Two cables climb a robot's neck to its tilting head. They need an anchor in the neck, so that the head's nodding, 25 degrees up and 45 down, doesn't tug at their plugs.

Measured from the axis of a worm that turns in the neck (y backward, x across, z along the axis from the worm's middle):

- side plates with inner faces at x = ±17, each offering one M4 countersunk screw at y 20.5, z 13;
- rubber-sheathed cables at y 27.5: one of 7 mm at x 3.5, one of 5 mm at x -5.5;
- both already carry 15 mm plugs, and must go in and out without tools;
- the worm's radius is 10.25; a bearing block begins at z 23, and the neck's cover behind at y 35.1;
- indoors, near greased gears;
- 100 a year.

The plugs are over twice as thick as the cables, so closed holes won't do: each cable has to enter from the side. The grip is a block with two bores that are open to the back.

Acetal doesn't mind grease, and mills easily from bar at this volume. It hardly gives, with 3.2 mm between the bores and over 9 mm outside them; the snap comes from the cables' rubber. The bores are 0.2 mm smaller than their cables, 6.8 and 4.8 mm, to hold them against sliding. The mouths are three quarters of the cable's diameter, 5.25 and 3.75 mm, so a cable is squeezed in and stays.

The block is 34 mm wide and fills the space between the side plates. An M4 thread, 8 mm deep, in each end takes their screws. It is 10 mm thick, from z 8 to 18, which keeps it 5 mm off the bearing block, and its front stands at y 15.5, 5 mm clear of the worm. Its back, at y 33.5, stays 1.6 mm off the cover.

CAD program (OpenSCAD, mm):

```openscad
// Cord grip. The head's cables snap into it from behind, plugs and all.
// x and y are measured from the worm's axis; z = 0 is the grip's lower face, 8 mm along the axis from the worm's middle.

$fn = 96;

CHEEK_X = 17;
CHEEK_T = 10;
NECK_LANE = 27.5;
GRIP_SCREW = 20.5;
PITCH = 0.7;  // M4
HEAD_CABLES = [[3.5, 7], [-5.5, 5]];  // screen, head: x in the neck, diameter
eps = 0.01;

// A reamed or tapped hole with the pilot drill's end beyond it, from z = 0 down.
module blind(d, depth, pilot, further)
    rotate_extrude()
        polygon([
            [0, eps],
            [0, -depth - further - pilot / 2 * tan(20)],
            [pilot / 2, -depth - further],
            [pilot / 2, -depth],
            [d / 2, -depth],
            [d / 2, eps]
        ]);

module tapped(d, depth)
    blind(d, depth, d - PITCH, 2);

module profile()
    difference() {
        translate([0, GRIP_SCREW + 4])
            square([2 * CHEEK_X, 18], center = true);
        for (cable = HEAD_CABLES)
            translate([cable[0], NECK_LANE]) {
                d = cable[1];
                circle(d = d - 0.2);
                translate([-0.75 * d / 2, 0])
                    square([0.75 * d, 10]);
            }
    }

difference() {
    linear_extrude(CHEEK_T)
        profile();
    for (side = [-1, 1])
        translate([side * CHEEK_X, GRIP_SCREW, CHEEK_T / 2])
            rotate([0, side * 90, 0])
                tapped(4, 8);
}
```
